A nose leg folds while its steering pushrod stays in the aircraft. This small part connects the two and lets the leg swing without dragging the pushrod along.

It must:

- slide at least 14 mm along a straight 1.8 mm stainless wire and turn freely round it. The straight run is 20.5 mm long, between a 5.8 mm round boss and a bend of the wire;
- take the pushrod's Z-bend, of 1.5 mm wire, at right angles to the steering wire and clear of it. The bend accepts up to 2.5 mm of thickness;
- carry 5 N either way;
- run without grease in dust and wet grass.

Needed: 20,000 a year.

Sliding dry on stainless wire suggests plain PA6, and at 5 N it needs no glass filling. The shape is a barrel with a flat tab. The mould parts through the tab, and a slide forms the wire's bore.

The barrel is 4.8 mm long, which leaves 15.7 mm of slide on the 20.5 mm run. Its 2.0 mm bore has 0.2 mm of play, so grit doesn't jam it. At 5.8 mm across it meets the boss squarely.

The tab is 2 mm thick to suit the Z-bend. Its 1.6 mm eye sits 6 mm from the wire's axis. That leaves 2.3 mm between eye and barrel, room for the 1.5 mm pushrod to turn. The tab is 4.4 mm wide, so 1.4 mm of nylon surrounds the eye, and the pushrod presses with 5 N / (1.5 x 2 mm) = 1.7 MPa. A 0.8 mm blend joins tab and barrel.

The part in CadQuery (millimetres):

```python
"""Steering link."""

import cadquery as cq

LINK_D = 5.8
LINK_L = 4.8
LINK_BORE = 2
TAB_W, TAB_T, TAB_BLEND, EYE_DROP, EYE_D = 4.4, 2, 0.8, 6, 1.6


def link_blank():
    """Barrel along z about its middle, tab toward +y, before the wire's bore."""
    tab = (
        cq.Workplane("YZ")
        .center(EYE_DROP / 2 + 1, 0)
        .slot2D(EYE_DROP - 2 + TAB_W, TAB_W)
        .extrude(TAB_T / 2, both=True)
    )
    eye = cq.Workplane("YZ").center(EYE_DROP, 0).circle(EYE_D / 2).extrude(TAB_T, both=True)
    return (
        cq.Workplane("XY")
        .cylinder(LINK_L, LINK_D / 2)
        .union(tab)
        .edges("|Z")
        .filter(lambda e: abs(abs(e.Center().x) - TAB_T / 2) < 1e-3)
        .fillet(TAB_BLEND)
        .cut(eye)
    )


result = link_blank().faces(">Z").workplane(origin=(0, 0, 0)).hole(LINK_BORE)
```
